In a robotic mower's nose, this part holds two charging contacts and guides the sliding bumper. Measure x from the middle, z from the ground, and forward from two screw bosses on the tub at (±88, 126). The tub's wall stands 10.4 mm behind them at z 133 and 10.7 mm at z 121, and rounds into the floor's underside at z 116. The bumper slides back 6 mm on 6 mm rods at (±86, 106), guided again further back. Springs round the rods, 12.2 mm inside, press on this part with 9 N each. Clips on the rods, 11 mm across, meet its back and stop the bumper's way forward. The bumper's inner wall stands 42 mm forward, and its rod bosses 13 mm. Its magnet posts, 13.4 mm thick, pass back through this part at (±68, 133). A push of 160 N must end here. The contacts, 36 x 31.5 mm, carry 3 A; their screws lie at (±22, 130) and their tabs point back at z 99.6. A dock plug enters through a port in the bumper, 92 mm wide, at z 91 to 127; the port's rim ends 38 mm forward. It is wet outdoors. 20,000 a year.

Current and blows meet here, so I choose a tough PC-ABS of flame class V0, in case a poor contact heats up. One moulding keeps contacts, rods and stops in line.

A 3 mm plate screws to the tub. A tunnel, closed at the back, runs 33 mm forward round the contacts and keeps the plug's way clear. Four teeth on its mouth follow the bumper's curve and meet it after 6 mm: 160 N on about 41 mm² is 4 MPa. Behind the plate four ribs reach almost to the tub's wall and pass the push on.

Sleeves, 6.5 mm long, guide the rods with 0.3 mm of play. The right one is a slot, 0.6 mm wider to each side, so only the left rod places the bumper sideways and the pair can't bind. The sleeves also centre the springs, and stop 0.5 mm short of the pushed-in bumper. Openings of 16 mm pass the magnet posts.

The part in CadQuery (millimetres):

```python
"""Charging socket. The nose points to -y and the left side to +x; the ends of the tub's screw bosses are at y = -428."""

import math
import cadquery as cq

WALL = 3
DRAFT = 1.2
SMALL_ROOT_R = 1  # inside corners between thinner walls
CLEAR = 4.4
SMALL_PILOT = 2.3
SMALL_BOSS = 6
NOSE_Y, HALF, NOSE_R, CORNER_R = -472, 165, 450, 50
WAIST_Z = 142
BUMPER_PROUD = 3.8
BUMPER_WALL = 2.5
BUMPER_TRAVEL = 6
PORT_HALF, PORT_Z = 46, (91, 127)
BUMPER_RODS, BUMPER_MAGNETS = [(-86, 106), (86, 106)], [(-68, 133), (68, 133)]  # x, z
ROD_D = 6
ROD_PLAY = 0.3
SOCKET_Y, SOCKET_SCREWS = -431, [(-88, 126), (88, 126)]  # front of the socket's plate
SOCKET_BACK_Y = SOCKET_Y + WALL
TUB_Y = (-418, 62)
FLOOR_Z = 116

FORWARD = cq.Plane.named("XZ")  # sketches of (x, z); heights run toward the nose, as -y


def tan(degrees):
    return math.tan(math.radians(degrees))


def post(at, d, z0, z1, draft=0.6):
    """A round boss or core pin, d across at z0, that narrows toward z1."""
    height = abs(z1 - z0)
    foot, toward = cq.Vector(at[0], -z0, at[1]), cq.Vector(0, z0 - z1, 0)
    return cq.Workplane(obj=cq.Solid.makeCone(d / 2, d / 2 - height * tan(draft), height, foot, toward))


def oblong(xs, ys, r, z, inset, plane):
    width, length = abs(xs[1] - xs[0]) - 2 * inset, abs(ys[1] - ys[0]) - 2 * inset
    outline = (
        cq.Workplane(plane)
        .workplane(offset=z)
        .center(sum(xs) / 2, sum(ys) / 2)
        .rect(width, length)
        .val()
    )
    return outline.fillet2D(max(r - inset, 0.3), outline.Vertices()) if r else outline


def slab(xs, ys, z0, z1, r=0, draft=0.5, inset=0, plane=FORWARD):
    """A block with corners of radius r that has these sizes at z0 and narrows toward z1."""
    foot = oblong(xs, ys, r, z0, inset, plane)
    top = oblong(xs, ys, r, z1, inset + abs(z1 - z0) * tan(draft), plane)
    return cq.Workplane(obj=cq.Solid.makeLoft([foot, top], True))


def rib(a, b, z0, z1, root=2, draft=0.5):
    """A straight rib from a to b, with its root at z0."""
    run = cq.Vector(b[0] - a[0], 0, b[1] - a[1])
    along = cq.Plane(origin=(a[0], 0, a[1]), xDir=run, normal=(0, -1, 0))
    return slab((0, run.Length), (-root / 2, root / 2), z0, z1, draft=draft, plane=along)


def plan(inset, z, end_y=-100, wider=0):
    """The body's outline: a bowed nose, two round corners, and sides that run back to end_y."""
    big, r, cx = NOSE_R - inset, CORNER_R - inset, HALF - CORNER_R + wider
    reach = NOSE_R - CORNER_R
    turn = math.asin(cx / reach)
    cy = NOSE_Y + NOSE_R - reach * math.cos(turn)
    half_way, square = (turn + math.pi / 2) / 2, math.pi / 2

    def corner(side, t):
        return (side * (cx + r * math.sin(t)), cy - r * math.cos(t))

    return (
        cq.Workplane("XY", origin=(0, 0, z))
        .moveTo(*corner(-1, turn))
        .threePointArc((0, NOSE_Y + NOSE_R - big), corner(1, turn))
        .threePointArc(corner(1, half_way), corner(1, square))
        .lineTo(cx + r, end_y)
        .lineTo(-cx - r, end_y)
        .lineTo(*corner(-1, square))
        .threePointArc(corner(-1, half_way), corner(-1, turn))
        .close()
        .val()
    )


def hull(inset, z0=30, z1=200, draft=DRAFT, **words):
    """The upright body below the waist; inset holds at the height of the waist."""
    outlines = [plan(inset + (z - WAIST_Z) * tan(draft), z, **words) for z in (z0, z1)]
    return cq.Workplane(obj=cq.Solid.makeLoft(outlines, True))


def bumper_body(wall=0):
    return hull(wall - 0.8, 50, 180, wider=BUMPER_PROUD - 0.8)


ROD_BOSS = 11
ROD_BOSS_Y = -441

CONTACT_XS = (-22, 22)
CONTACT_Z = (101, 133.5)
CONTACT_SCREW_Z = 130
MOUTH_Y, TUNNEL_Z = -461, (PORT_Z[0] - 4.6, CONTACT_Z[1] + 3.4)
TUNNEL_X = (-PORT_HALF - 4.6, PORT_HALF + 4.6)

front, back, sleeve = -SOCKET_Y, -SOCKET_BACK_Y, -ROD_BOSS_Y - BUMPER_TRAVEL - 0.5

# plate and tunnel
socket = slab((-97, 97), (97.8, 134), back, front, r=6, draft=2)
socket = socket.union(slab(TUNNEL_X, TUNNEL_Z, back, -MOUTH_Y, r=8, draft=0.6, inset=-0.5))

# Four teeth on the tunnel's mouth meet the bumper's wall at the end of its travel.
bumper = bumper_body(BUMPER_WALL).translate((0, BUMPER_TRAVEL, 0))
for side in (1, -1):
    for z in (TUNNEL_Z[0] + 1.15, TUNNEL_Z[1] - 1.15):
        tooth = rib((side * 30, z), (side * 36, z), -MOUTH_Y - 1, 470, 1.8)
        socket = socket.union(tooth.intersect(bumper))

# bosses and ribs
for at in BUMPER_RODS:
    socket = socket.union(post(at, ROD_BOSS + 0.4, front - 1, sleeve))
for side in (1, -1):
    socket = socket.union(rib((side * 50, 116), (side * 96, 116), front - 1, front + 9))
for x in (-42, -33, 33, 42):  # these pass a collision on to the tub
    socket = socket.union(rib((x, FLOOR_Z + 1), (x, 133), back + 1, -TUB_Y[0] - 0.2, 2.4))
for x in CONTACT_XS:
    socket = socket.union(post((x, CONTACT_SCREW_Z), SMALL_BOSS + 0.2, back + 1, back - 7))

# the tunnel's hollow, with round inside corners at the plate
hollow = (
    slab(TUNNEL_X, TUNNEL_Z, -MOUTH_Y + 1, front, r=8, draft=0.6, inset=2.2)
    .faces(">Y")
    .edges()
    .fillet(SMALL_ROOT_R)
)
socket = socket.cut(hollow)

# holes
rear = cq.Workplane("XZ", origin=(0, SOCKET_BACK_Y, 0))
rod_r = (ROD_D + ROD_PLAY) / 2
right_rod, left_rod = BUMPER_RODS  # the left rod places the bumper sideways
socket = (
    socket
    .cut(rear.pushPoints([right_rod]).slot2D(2 * (rod_r + 0.6), 2 * rod_r).extrude(sleeve - back))
    .cut(rear.pushPoints([left_rod]).circle(rod_r).extrude(sleeve - back))
    .cut(rear.pushPoints(BUMPER_MAGNETS).rect(16, 16).extrude(WALL).edges("|Y").fillet(6))
    .cut(rear.pushPoints(SOCKET_SCREWS).circle(CLEAR / 2).extrude(WALL))
    .cut(rear.pushPoints([(x, CONTACT_Z[0] - 1.1) for x in CONTACT_XS]).rect(7, 3).extrude(WALL))
)
for x in CONTACT_XS:
    socket = socket.cut(post((x, CONTACT_SCREW_Z), SMALL_PILOT, front, back - 7))

result = socket
```
